Each foot of a toy robot needs a round, friendly shoe, 100,000 a year, that joins the leg to a separate sole. From the leg's axis at desk level, y forward: the leg is a 10 x 13 mm post with R3.5 corners and its end at z 7.8, threaded from below on its axis. The sole fills two merged circles, R12.35 at y 0 and R13.55 at y 16.6, up to z 2.8, and has a post to z 6.5 at each centre, where 2.2 x 8 mm screws come up from seats at z 5.1. The other shoe is 35.6 mm away, and the body hangs 21.8 mm above the desk at its lowest. The foot tilts 4.8° to each side as the robot sways, rolling on the sole's R80 crown, and a slap on the head can send 100 N down one leg.

A heel cone and a toe dome follow the sole's two circles, in 2 mm ABS walls. A bead of R1.5 runs round the foot. It is the widest line, so the mould parts there and the seam disappears in it. At 30.4 mm across the toe, 5.2 mm stays free between the shoes.

The socket grips the leg over 4.8 mm, with 0.3 mm of play in all at its mouth and 0.15 at its floor. Its floor is 1.3 mm thick and lies between the leg's end and the sole's post, so a slap passes through it as pressure. The heel screw runs through this floor into the leg and clamps all three pieces. The toe screw goes into a 4.4 mm boss under the dome.

The rim ends 1.3 mm above the desk, which leaves about 0.3 mm at full tilt. A rebate inside it hides the sole's edge, and thins the wall to 0.9 mm where the bead blends into it.

The model, in build123d:

```python
"""Shoe."""

import math
from build123d import *

DRAFT = 1
RIB_DRAFT = 0.5
CUT = Mode.SUBTRACT
SCREW_D = 2.2
PILOT_D = 1.8
CLEAR_D = 2.5
BOSS_D = 4.4
LEG = (10, 13, 3.5)
LEG_Z = (7.8, 27.1)
HEEL_R, HEEL_TOP_R, HEEL_H, TOE_R, TOE_Y = 12.5, 10.9, 12.6, 13.7, 16.6
RIM_Z, TOE_Z, BEAD_R, BEAD_Z, BEAD_BLEND, SHOE_WALL = 1.3, 1.6, 1.5, 2.3, 1.5, 2
SOLE_TOP = 2.8
SOLE_POST = 6.5
FRAMES = {"X": (Plane.YZ, 1), "Y": (Plane.XZ, -1), "Z": (Plane.XY, 1)}


def oblong(width, height, radius=0, at=(0, 0), turn=0):
    with BuildSketch() as outline:
        with Locations(at):
            if radius:
                RectangleRounded(width, height, radius, rotation=turn)
            else:
                Rectangle(width, height, rotation=turn)
    return outline.sketch


def discs(diameter, *places):
    with BuildSketch() as outline:
        with Locations(*places or [(0, 0)]):
            Circle(diameter / 2)
    return outline.sketch


def pull(outline, axis, start, end, draft=0, mode=Mode.ADD):
    """Extrudes an outline along an axis from start to end, narrowing by the draft."""
    plane, sign = FRAMES[axis]
    way = math.copysign(1, sign * (end - start))
    bodies = extrude(outline, amount=abs(end - start), dir=(0, 0, way), mode=Mode.PRIVATE).solids()
    if draft:
        bodies = [b.draft(b.faces().filter_by(Plane.XY, reverse=True), Plane((0, 0, 0), z_dir=(0, 0, way)), draft) for b in bodies]
    add([b.moved(plane.offset(sign * start).location) for b in bodies], mode=mode)


def posts(diameter, places, axis, root, tip, draft=RIB_DRAFT, mode=Mode.ADD):
    """Round bosses or cored holes that have this diameter at their tip."""
    pull(discs(diameter + 2 * abs(tip - root) * math.tan(math.radians(draft)), *places), axis, root, tip, draft, mode)


def pilot_holes(places, axis, mouth, floor):
    """Holes for tapping screws, with a lead-in."""
    pull(discs(PILOT_D, *places), axis, mouth, floor, RIB_DRAFT, CUT)
    pull(discs(SCREW_D + 0.1, *places), axis, mouth, mouth + math.copysign(0.35, floor - mouth), 45, CUT)


def shoe_bead(profile, radius):
    """Adds the bead to the profile of heel or toe, and blends it in."""
    with Locations((radius, BEAD_Z)):
        Circle(BEAD_R)
    fillet(profile.vertices().filter_by_position(Axis.Y, BEAD_Z + BEAD_R / 2, BEAD_Z + BEAD_R), BEAD_BLEND)


def shoe_body(inset=0, bead=True):
    """A heel cone and a toe dome, about the leg's axis."""
    dome = TOE_R - inset
    dome_foot = (math.sqrt(dome ** 2 - (BEAD_Z - TOE_Z) ** 2), BEAD_Z)
    with BuildPart() as body:
        with BuildSketch(Plane.XZ) as heel:
            Polygon((0, RIM_Z), (HEEL_R - inset + 0.02, RIM_Z), (HEEL_R - inset, BEAD_Z), (HEEL_TOP_R - inset, HEEL_H - inset), (0, HEEL_H - inset), align=None)
            fillet(heel.vertices().group_by(Axis.Y)[-1].sort_by(Axis.X)[-1], 2.5 - inset)
            if bead:
                shoe_bead(heel, HEEL_R)
        revolve(axis=Axis.Z)
        with BuildSketch(Plane((0, TOE_Y, 0), x_dir=(0, 1, 0), z_dir=(1, 0, 0))) as toe:
            with BuildLine():
                Polyline((0, TOE_Z + dome), (0, RIM_Z), (dome + 0.02, RIM_Z), dome_foot)
                RadiusArc(dome_foot, (0, TOE_Z + dome), -dome)
            make_face()
            if bead:
                shoe_bead(toe, TOE_R)
        revolve(axis=Axis((0, TOE_Y, 0), (0, 0, 1)))
        if bead:
            split(bisect_by=Plane.XY.offset(RIM_Z))
    return body.part


def footprint(inset):
    with BuildSketch() as outline:
        Circle(HEEL_R - inset)
        with Locations((0, TOE_Y)):
            Circle(TOE_R - inset)
        fillet(outline.vertices().filter_by_position(Axis.Y, 3, TOE_Y - 3), 1 + abs(inset))
    return outline.sketch


SOLE_SCREWS = [(0, 0), (0, TOE_Y)]

with BuildPart() as shoe:
    add(shoe_body())
    add(shoe_body(SHOE_WALL, False), mode=CUT)
    # Rebate for the sole, socket for the leg and the toe's boss
    pull(footprint(0), "Z", RIM_Z, SOLE_TOP + 0.2, DRAFT, CUT)
    pull(oblong(LEG[0] + 2.9, LEG[1] + 2.9, LEG[2] + 1.4), "Z", HEEL_H - 1, SOLE_POST, DRAFT)
    pull(oblong(LEG[0] + 0.35, LEG[1] + 0.35, LEG[2] + 0.15), "Z", HEEL_H + 1, LEG_Z[0], DRAFT, CUT)
    pull(discs(CLEAR_D), "Z", SOLE_POST, LEG_Z[0], mode=CUT)
    posts(BOSS_D, SOLE_SCREWS[1:], "Z", TOE_Z + TOE_R - 1, SOLE_POST)
    pilot_holes(SOLE_SCREWS[1:], "Z", SOLE_POST, TOE_Z + TOE_R - 1.4)

result = shoe.part
```
